Tissue embedding cassette: a perforated box with a hinged, tear-off lid. It carries one sample through processing, then its base holds the wax block for cutting. Datum: lower rear edge of the base.

- Base 40 mm forward, 28 mm wide, 6 mm high, to suit clamps and moulds.
- Print field 7.4 x 25.7 mm, sloping down forward at 35°, centred 36.8 mm forward and 3.8 mm up. Printed with the lid open; pressed with 15 N.
- Sample 24 x 20 x 3.5 mm.
- Over the sample's room, floor and lid each at least 35% open; no gap over 1.2 mm when shut.
- Under 8 mm thick shut.
- Shuts and opens with 5 to 15 N, up to twice; foam pads push the lid out with 2 N.
- Meets formalin, ethanol, xylene and paraffin, -10 to 65 °C.
- Wax must stay keyed to the base.
- 20 million a year.

Xylene and hot wax rule out most cheap plastics. Acetal survives them and springs well, and two closings are few enough for it to serve as its own hinge. At 20 million a year I mould base and lid as one piece, open and flat, in a tool without slides. Windows in the lid let steel reach under the hook and the tongue.

The hinge is two 0.2 mm webs under a cove, so they curl instead of creasing; V-notches start the tear. The lid hinges at the rear, clear of the printer. Its hook catches 0.38 mm under a ledge in the hollow beneath the label. The hook stands on a strip about 1 mm wide that twists, because on a rigid root it would overstress. A tongue under the rear bar holds the lid if a web cracks.

Each grid has 64 slots, 0.98 mm wide, tapered to key the wax. The label's wall is an even 1.2 mm without ribs, so the print face has no sink marks.

The part in CadQuery (millimetres):

```python
"""Cassette, lying open as it is moulded.

The origin is at mid-width under the fold, level with the base's underside. The brief's datum, the base's
lower rear edge, is at y = -1; forward on the base is -y. The lid lies at +y with its inner face up.
Names that end in FRONT, REAR or _Y are distances from the fold, so equal ones meet when the lid is shut.
"""

import cadquery as cq
from math import radians, tan

WIDTH, LENGTH, HEIGHT, WALL, LID_T = 28, 40, 6, 1, 1.1
CORNER_R, EDGE_R, ROOT_R = 0.8, 0.4, 0.25
DRAFT, SHUT_DRAFT = 1, 3
HINGE_GAP = 0.9
BASE_FRONT = HINGE_GAP + LENGTH
CHAMBER_W, CHAMBER_L, FLOOR, GRID_Y = 26.2, 30, 0.9, 16.8
CHAMBER_REAR, CHAMBER_FRONT = GRID_Y - CHAMBER_L / 2, GRID_Y + CHAMBER_L / 2
SLOT_L, SLOT_W, CROSS_W, RIB_RISE = 5.3, 0.98, 1.3, 0.15
COLUMNS, ROWS, COLUMN_PITCH, ROW_PITCH = 2, 8, 6.25, 1.78  # in each quarter of a grid
QUARTER_W, QUARTER_L = (COLUMNS - 1) * COLUMN_PITCH + SLOT_L, (ROWS - 1) * ROW_PITCH + SLOT_W
GRID_W, GRID_L = 2 * QUARTER_W + CROSS_W, 2 * QUARTER_L + CROSS_W
GRID_REAR, GRID_FRONT = GRID_Y - GRID_L / 2, GRID_Y + GRID_L / 2
RIB_X = (QUARTER_W + CROSS_W) / 2
DOME_R, DOME_H = 2, 1.5
BASE_GATE = -GRID_Y, 0, 2.2, 0.5
LID_GATE = GRID_Y, HEIGHT - LID_T, 1.3, 0.25
DIMPLE_DRAFT = 30
LABEL_ANGLE, LABEL_REAR = 35, 34.5  # takes the cassette printer's 7.4 x 25.7 field
LATCH_W, LATCH_L, LATCH_REAR = 5.2, 1.05, 32.9
NOTCH_W, NOTCH_L, NOTCH_FLARE, NOTCH_SLOPE, NOTCH_H = 5.2, 0.35, 35, 12, 3
FRONT_WALL, LEDGE_DEPTH, LATCH_LEAD = 0.55, 2.1, 0.25
LEDGE_Y = LATCH_REAR - LEDGE_DEPTH * tan(radians(DRAFT))
HOLLOW_W, LABEL_T = 25.9, 1.2
WEB_SPAN, WEB_ROOT_SPAN, WEB_L, TEAR_R = 21.2, 26.6, 2.2, 0.1
WINDOW_W, WINDOW_R = 4.7, 0.2
WEB_T, WEB_R, COVE_R, COVE_DEPTH = 0.2, 0.1, 1.35, 0.45  # shut, the loop's skin is strained 20%
SOCKET_W, SOCKET_FRONT = 5.4, 3.05
KERB_W, KERB_FRONT, KERB_H = 7, 3.75, 2.5
BAR_DEPTH, BAR_FLAT_FRONT, BAR_LEAD = 2.5, 1.55, 0.5
LID_FRONT, LID_EDGE_T = 34, 0.95
TAB_FRONT, TAB_TIP_W, TAB_ANGLE = 39.7, 4, 32
STEP_FRONT, STEP_W = 35.7, 9.3
PAD_L, PAD_H, PAD_R = 3.1, 0.5, 0.5
RIM_H, RIM_PLAY, RIM_EDGE_R, RIM_GAP, RIM_END_SLOPE = 1.5, 0.16, 0.3, 7.3, 20
RIM_FRONT = CHAMBER_FRONT - RIM_PLAY
LUG_W, LUG_X, LUG_H, LUG_SEAT, LUG_TIP = 3.2, 10, 2.4, 1, 0.15
HOOK_W, HOOK_TIP, HOOK_TIP_Y, HOOK_WINDOW_W, HOOK_WINDOW_R = 3.75, 0.25, 32.85, 4.4, 0.3
HOOK_T, HOOK_NECK = 0.85, 0.5  # the root stands 0.4 further out, for stiffness and the least wall
HOOK_H, HOOK_PLAY, BARB_BACK, FOOT_R = 3.1, 0.05, 20, 0.6
BITE, BARB_PLAY = 0.38, 0.1  # the barb's reach under the ledge, and its room below it to spring home
HOOK_Y = LATCH_REAR + HOOK_PLAY
BARB_ROOT = LEDGE_Y + HOOK_PLAY, LEDGE_DEPTH + BARB_PLAY - HOOK_PLAY * tan(radians(BARB_BACK))
BARB_TIP = LEDGE_Y - BITE, LEDGE_DEPTH + BARB_PLAY + BITE * tan(radians(BARB_BACK))
TONGUE_W, TONGUE_Y, TONGUE_REAR = 4.2, 2.02, 1.2
TONGUE_H, TONGUE_PLAY, HEEL_R = 3.5, 0.22, 0.8
TONGUE_LIP = BAR_DEPTH + TONGUE_PLAY
TONGUE_CATCH = [(TONGUE_REAR, TONGUE_LIP), (TONGUE_Y - ROOT_R, TONGUE_LIP), (TONGUE_Y, TONGUE_LIP - ROOT_R)]
EJECTOR_D, EJECTOR_OFFSET, EJECTOR_RISE, MARK_DEPTH = 1.4, 9.2, 0.2, 0.04
MARKS = [(-10.3, 34, 3.4), (6.6, 33, EJECTOR_D), *[(side * 6.9, -32.9, EJECTOR_D) for side in (-1, 1)]]
BLADE_X, BLADE_Y, BLADE_T = 4.6, 1.4, 0.6  # flat ejectors on the rear wall, clear of the webs
TOP = cq.Plane.XY(origin=(0, 0, HEIGHT))
SECTION = cq.Plane.YZ(origin=(0, 0, HEIGHT))  # y, and height above the wall tops
LABEL = cq.Plane.XY(origin=(0, -LABEL_REAR, HEIGHT)).rotated((LABEL_ANGLE, 0, 0))


def lean(height, angle=DRAFT):
    return height * tan(radians(angle))


def flared(width, length, height, angle=DRAFT, radius=0):
    """A rectangular prism up or down from the origin; its sides lean out by the angle."""
    growth = lean(abs(height), angle)
    outline = cq.Sketch().rect(width + 2 * growth, length + 2 * growth)
    if radius:
        outline = outline.vertices().fillet(radius + growth)
    return cq.Workplane("XY", origin=(0, 0, height)).placeSketch(outline).extrude(-height, taper=angle)


def over_label(depth=0):
    """The space above the label's plane, or above a plane at some depth under it."""
    return cq.Workplane(LABEL).workplane(offset=-depth).rect(2 * LENGTH, 2 * LENGTH).extrude(LENGTH)


def upstand(section, width):
    """A section that stands on the lid's inner face, with drafted ends."""
    top = width / 2 - lean(HEIGHT, SHUT_DRAFT)
    ends = (
        cq.Workplane("XZ", origin=(0, 0, HEIGHT))
        .polyline([(-width / 2, 0), (width / 2, 0), (top, HEIGHT), (-top, HEIGHT)])
        .close()
        .extrude(-TAB_FRONT)
    )
    return section.extrude(width).translate((-width / 2, 0, 0)).intersect(ends)


def slots(y, z, depth):
    """The 64 flow slots of a grid. Their draft widens them toward the chamber."""
    xs = [
        side * (QUARTER_W + CROSS_W) / 2 + (column - (COLUMNS - 1) / 2) * COLUMN_PITCH
        for side in (-1, 1)
        for column in range(COLUMNS)
    ]
    ys = [
        side * (QUARTER_L + CROSS_W) / 2 + (row - (ROWS - 1) / 2) * ROW_PITCH
        for side in (-1, 1)
        for row in range(ROWS)
    ]
    return (
        cq.Workplane("XY", origin=(0, y, z))
        .pushPoints([(slot_x, slot_y) for slot_x in xs for slot_y in ys])
        .rect(SLOT_L, SLOT_W)
        .extrude(-depth, taper=DRAFT)
    )


def ribs(y, z):
    """The three low lengthwise ribs of a grid, and its four ejector pads."""
    reach = GRID_L / 2 + RIB_RISE
    raised = cq.Workplane("XZ", origin=(0, y + reach, z))
    side_w = COLUMN_PITCH - SLOT_L
    for x, width in (0, CROSS_W), (-RIB_X, side_w), (RIB_X, side_w):
        foot, crest = width / 2, width / 2 - RIB_RISE
        raised = raised.polyline(
            [(x - foot, 0), (x + foot, 0), (x + crest, RIB_RISE), (x - crest, RIB_RISE)]
        ).close()
    raised = raised.extrude(2 * reach)
    pads = (
        cq.Workplane("XY", origin=(0, y, z))
        .pushPoints([(RIB_X, 0), (-RIB_X, 0), (0, EJECTOR_OFFSET), (0, -EJECTOR_OFFSET)])
        .circle(EJECTOR_D / 2)
        .extrude(EJECTOR_RISE, taper=SHUT_DRAFT)
    )
    return raised.union(pads)


def marks():
    """The shallow prints of the ejector pins on tab, lid, deck and rear wall."""
    pins = cq.Workplane(TOP)
    for x, y, diameter in MARKS:
        pins = pins.moveTo(x, y).circle(diameter / 2)
    pins = pins.extrude(-MARK_DEPTH, taper=SHUT_DRAFT)
    inset = 2 * lean(MARK_DEPTH, SHUT_DRAFT)
    blade = (
        cq.Workplane("XY", origin=(BLADE_X, -BLADE_Y, HEIGHT))
        .slot2D(EJECTOR_D, BLADE_T)
        .workplane(offset=-MARK_DEPTH)
        .slot2D(EJECTOR_D - inset, BLADE_T - inset)
        .loft(ruled=True)
    )
    return pins.union(blade).union(blade.translate((-2 * BLADE_X, 0, 0)))


def chamber():
    """The room for the sample, with the lead-in notch in its front wall."""
    room = (
        cq.Workplane("XY", origin=(0, -GRID_Y, HEIGHT))
        .rect(CHAMBER_W, CHAMBER_L)
        .extrude(FLOOR - HEIGHT, taper=SHUT_DRAFT)
        .faces("<Z")
        .edges()
        .fillet(ROOT_R)
    )
    mouth = NOTCH_W / 2 + lean(NOTCH_H, NOTCH_FLARE)
    notch = (
        cq.Workplane("XY", origin=(0, -CHAMBER_FRONT - NOTCH_L, HEIGHT))
        .polyline([(-NOTCH_W / 2, 0), (NOTCH_W / 2, 0), (mouth, NOTCH_H), (-mouth, NOTCH_H)])
        .close()
        .extrude(-NOTCH_H, taper=NOTCH_SLOPE)
    )
    return room.union(notch)


def latch_lead():
    """The latch slot's mouth, chamfered in front to lead in the hook of a lid whose webs have cracked."""
    length = LATCH_L + LATCH_LEAD
    top_flare, flare = 2 * lean(2 * LATCH_LEAD), 2 * lean(LATCH_LEAD)
    return (
        cq.Workplane("XY", origin=(0, -LATCH_REAR - length / 2, HEIGHT))
        .rect(LATCH_W + top_flare, length + top_flare)
        .workplane(offset=-LATCH_LEAD)
        .center(0, LATCH_LEAD / 2)
        .rect(LATCH_W + flare, LATCH_L + flare)
        .loft(ruled=True)
    )


def socket():
    """The opening for the tongue, from the underside up to the rear wall's top bar: a flat behind a lead-in."""
    under = HEIGHT - BAR_DEPTH
    opening = (
        cq.Workplane("XY")
        .rect(SOCKET_W, 2 * SOCKET_FRONT)
        .extrude(under + BAR_LEAD, taper=SHUT_DRAFT)
    )
    bar = (
        cq.Workplane("YZ", origin=(-SOCKET_W, 0, 0))
        .polyline([(-BAR_FLAT_FRONT, under), (SOCKET_FRONT, under), (SOCKET_FRONT, HEIGHT),
                   (-BAR_FLAT_FRONT - BAR_DEPTH, HEIGHT)])
        .close()
        .extrude(2 * SOCKET_W)
    )
    return opening.cut(bar)


def hollow():
    # An even wall backs the label, so the print face has no sink marks; the hollow vents by the latch slot
    rear, front = CHAMBER_FRONT + FRONT_WALL, BASE_FRONT - WALL
    return (
        cq.Workplane("XY", origin=(0, -(rear + front) / 2, 0))
        .rect(HOLLOW_W, front - rear)
        .extrude(HEIGHT - WALL, taper=DRAFT)
        .cut(over_label(LABEL_T))
        .edges("not(<Z)")
        .fillet(ROOT_R)
    )


def base():
    outline = cq.Sketch().rect(WIDTH, LENGTH).vertices().fillet(CORNER_R)
    tray = (
        cq.Workplane("XY", origin=(0, -HINGE_GAP - LENGTH / 2, HEIGHT))
        .placeSketch(outline)
        .extrude(-HEIGHT, taper=DRAFT)
        .faces("<Z")
        .edges()
        .fillet(EDGE_R)
        .cut(over_label())
    )
    tray = tray.cut(chamber()).cut(hollow()).cut(slots(-GRID_Y, FLOOR, FLOOR))
    tray = tray.union(ribs(-GRID_Y, FLOOR))

    # Ledge that the barb catches under
    ledge = (
        cq.Workplane("XY", origin=(0, -CHAMBER_FRONT - NOTCH_L - LATCH_L / 2, HEIGHT - WALL))
        .rect(LATCH_W, LATCH_L)
        .extrude(WALL - LEDGE_DEPTH, taper=DRAFT)
    )
    tray = tray.union(ledge)

    # Latch slot through the deck
    latch = flared(LATCH_W, LATCH_L, -LEDGE_DEPTH).translate((0, -LATCH_REAR - LATCH_L / 2, HEIGHT))
    tray = tray.cut(latch).cut(latch_lead())

    # Kerb round the socket: with the tongue it keeps the sample in
    kerb = (
        cq.Workplane("XY", origin=(0, -(KERB_FRONT + CHAMBER_REAR) / 2, 0))
        .rect(KERB_W, KERB_FRONT - CHAMBER_REAR)
        .extrude(KERB_H, taper=DRAFT)
    )
    tray = tray.union(kerb).cut(socket())

    # Dome over the base's gate
    below = cq.Workplane("XY", origin=(0, -GRID_Y, 0)).rect(3 * DOME_R, 3 * DOME_R).extrude(-2 * DOME_R)
    dome = cq.Workplane("XY", origin=(0, -GRID_Y, DOME_H - DOME_R)).sphere(DOME_R).cut(below)
    return tray.union(dome)


def lid():
    left, right = -WIDTH / 2, WIDTH / 2
    step, tab_tip = left + STEP_W, left + TAB_TIP_W
    plate = (
        cq.Sketch()
        .polygon([(left, HINGE_GAP), (right, HINGE_GAP), (right, LID_FRONT), (left, LID_FRONT), (left, HINGE_GAP)])
        .vertices(">X or <Y")
        .fillet(CORNER_R)
    )
    tab = (
        cq.Sketch()
        .polygon([(left, GRID_Y), (step, GRID_Y), (step, STEP_FRONT),
                  (tab_tip + lean(TAB_FRONT - STEP_FRONT, TAB_ANGLE), STEP_FRONT),
                  (tab_tip, TAB_FRONT), (left, TAB_FRONT), (left, GRID_Y)])
        .vertices("not(<Y)")
        .fillet(CORNER_R)
    )
    cover = (
        cq.Workplane(TOP)
        .placeSketch(plate)
        .extrude(-LID_T, taper=DRAFT)
        .union(cq.Workplane(TOP).placeSketch(tab).extrude(-LID_T, taper=DRAFT))
        .faces("<Z")
        .edges()
        .fillet(EDGE_R)
    )

    # Beside the tab the front strip thins toward its edge
    thinning = (
        cq.Workplane("YZ", origin=(step, 0, HEIGHT))
        .polyline([(GRID_FRONT, -LID_T), (LID_FRONT, -LID_T), (LID_FRONT, -LID_EDGE_T)])
        .close()
        .extrude(WIDTH)
    )
    cover = cover.cut(thinning)

    # Finger pad
    pad = (
        cq.Sketch()
        .polygon([(0, 0), (0, -PAD_L), (TAB_TIP_W + lean(PAD_L, TAB_ANGLE), -PAD_L), (TAB_TIP_W, 0), (0, 0)])
        .vertices(">Y")
        .fillet(CORNER_R)
        .reset()
        .vertices("<Y")
        .fillet(PAD_R)
    )
    cover = cover.union(
        cq.Workplane("XY", origin=(left, TAB_FRONT, HEIGHT))
        .placeSketch(pad)
        .extrude(PAD_H, taper=DRAFT)
        .faces(">Z")
        .edges()
        .fillet(EDGE_R)
    )

    # Rim that enters the chamber and covers the seam
    rim_outline = (
        cq.Sketch()
        .rect(CHAMBER_W - 2 * RIM_PLAY, CHAMBER_L - 2 * RIM_PLAY)
        .vertices()
        .fillet(CORNER_R)
    )
    rim = (
        cq.Workplane("XY", origin=(0, GRID_Y, HEIGHT))
        .placeSketch(rim_outline)
        .extrude(RIM_H, taper=DRAFT)
        .faces(">Z")
        .edges()
        .fillet(RIM_EDGE_R)
        .cut(flared(GRID_W, GRID_L, RIM_H).translate((0, GRID_Y, HEIGHT)))
        .cut(flared(RIM_GAP, GRID_Y, 2 * RIM_H, RIM_END_SLOPE).translate((0, 0, HEIGHT)))
    )
    cover = cover.union(rim).cut(slots(GRID_Y, HEIGHT, LID_T)).union(ribs(GRID_Y, HEIGHT))

    # Square land on the rim opposite the hook
    land = (
        cq.Workplane(SECTION)
        .polyline([(GRID_FRONT, 0), (RIM_FRONT, 0), (RIM_FRONT + lean(RIM_H), RIM_H),
                   (GRID_FRONT + lean(RIM_H), RIM_H)])
        .close()
    )
    cover = cover.union(upstand(land, HOOK_W))

    # Two lugs lead the rim in, then bear on the front wall opposite the hook, so the barb cannot slide off
    tip = GRID_FRONT + lean(LUG_H)
    lug = (
        cq.Workplane(SECTION)
        .moveTo(tip + LUG_TIP, LUG_H)
        .lineTo(tip, LUG_H)
        .lineTo(GRID_FRONT, 0)
        .lineTo(CHAMBER_FRONT, 0)
        .lineTo(CHAMBER_FRONT - lean(LUG_SEAT, SHUT_DRAFT), LUG_SEAT)
        .tangentArcPoint((tip + LUG_TIP, LUG_H), relative=False)
        .close()
    )
    wedge = upstand(lug, LUG_W)
    for x in (-LUG_X, LUG_X):
        cover = cover.union(wedge.translate((x, 0, 0)))

    # Hook: a pointed head that finds the slot, a ramp to shut it, and a back that the tab can pry off
    hook = (
        cq.Workplane(SECTION)
        .polyline([(HOOK_Y, 0), (HOOK_Y + HOOK_T, 0), (BARB_ROOT[0] + HOOK_NECK, BARB_TIP[1]),
                   (HOOK_TIP_Y + HOOK_TIP, HOOK_H), (HOOK_TIP_Y, HOOK_H), BARB_TIP, BARB_ROOT])
        .close()
    )
    foot = cq.selectors.BoxSelector((-HOOK_W, HOOK_Y, HEIGHT - 0.1), (HOOK_W, HOOK_Y + HOOK_T, HEIGHT + 0.1))
    cover = cover.union(upstand(hook, HOOK_W)).edges("|Y").edges(foot).fillet(FOOT_R)

    # Window under the barb
    window = flared(HOOK_WINDOW_W, HOOK_Y - RIM_FRONT, -LID_T, radius=HOOK_WINDOW_R)
    cover = cover.cut(window.translate((0, (RIM_FRONT + HOOK_Y) / 2, HEIGHT)))

    # Tongue: its flat lip swings under the rear wall's top bar, and holds the lid if the webs crack
    heel = GRID_REAR - lean(TONGUE_H), TONGUE_H
    toe = TONGUE_REAR + lean(TONGUE_H), TONGUE_H
    tongue = (
        cq.Sketch()
        .polygon([(TONGUE_Y, 0), (GRID_REAR, 0), heel, toe, *TONGUE_CATCH, (TONGUE_Y, 0)])
        .vertices(cq.selectors.NearestToPointSelector((*toe, 0)))
        .fillet(RIM_EDGE_R)
        .reset()
        .vertices(cq.selectors.NearestToPointSelector((*heel, 0)))
        .fillet(HEEL_R)
    )
    return cover.union(upstand(cq.Workplane(SECTION).placeSketch(tongue), TONGUE_W))


def cove(radius=COVE_R):
    """The room inside the fold, in which the webs curl to an open loop instead of creasing."""
    return (
        cq.Workplane("YZ", origin=(-WIDTH, 0, HEIGHT))
        .moveTo(0, COVE_R - COVE_DEPTH)
        .circle(radius)
        .extrude(2 * WIDTH)
    )


def hinge():
    """The bridge between base and lid: an even film under the cove, notched at both ends for tearing off."""
    waist, root = WEB_SPAN / 2, WEB_ROOT_SPAN / 2
    plan = (
        cq.Sketch()
        .polygon([(-root, -WEB_L / 2), (root, -WEB_L / 2), (waist, 0), (root, WEB_L / 2),
                  (-root, WEB_L / 2), (-waist, 0), (-root, -WEB_L / 2)])
        .vertices("not(<Y or >Y)")
        .fillet(TEAR_R)
    )
    web = cq.Workplane(TOP).placeSketch(plan).extrude(-LID_T, taper=DRAFT)

    foot = HINGE_GAP + lean(LID_T)
    relief = (
        cq.Workplane("YZ", origin=(-WIDTH, 0, HEIGHT))
        .polyline([(-foot, -LID_T), (foot, -LID_T), (HINGE_GAP, 0), (-HINGE_GAP, 0)])
        .close()
        .extrude(2 * WIDTH)
        .cut(cove(COVE_R + WEB_T))
        .edges("|X")
        .edges(">Z")
        .fillet(WEB_R)
    )
    under = (  # the roots end above the lid's rounded edge
        cq.Workplane("YZ", origin=(-WIDTH, 0, HEIGHT))
        .moveTo(0, EDGE_R - 1.5 * LID_T)
        .rect(2 * WEB_L, LID_T)
        .extrude(2 * WIDTH)
    )
    return web.cut(relief).cut(under)


cassette = base().union(hinge()).union(lid())

# Window under the tongue; it parts the bridge into two webs
tongue_window = flared(WINDOW_W, TONGUE_Y, -LID_T, radius=WINDOW_R)
cassette = cassette.cut(tongue_window.translate((0, TONGUE_Y / 2, HEIGHT)))
cassette = cassette.cut(cove()).cut(marks())

for y, z, diameter, depth in BASE_GATE, LID_GATE:
    dimple = cq.Workplane("XY", origin=(0, y, z)).circle(diameter / 2).extrude(depth, taper=DIMPLE_DRAFT)
    cassette = cassette.cut(dimple)

result = cassette
```
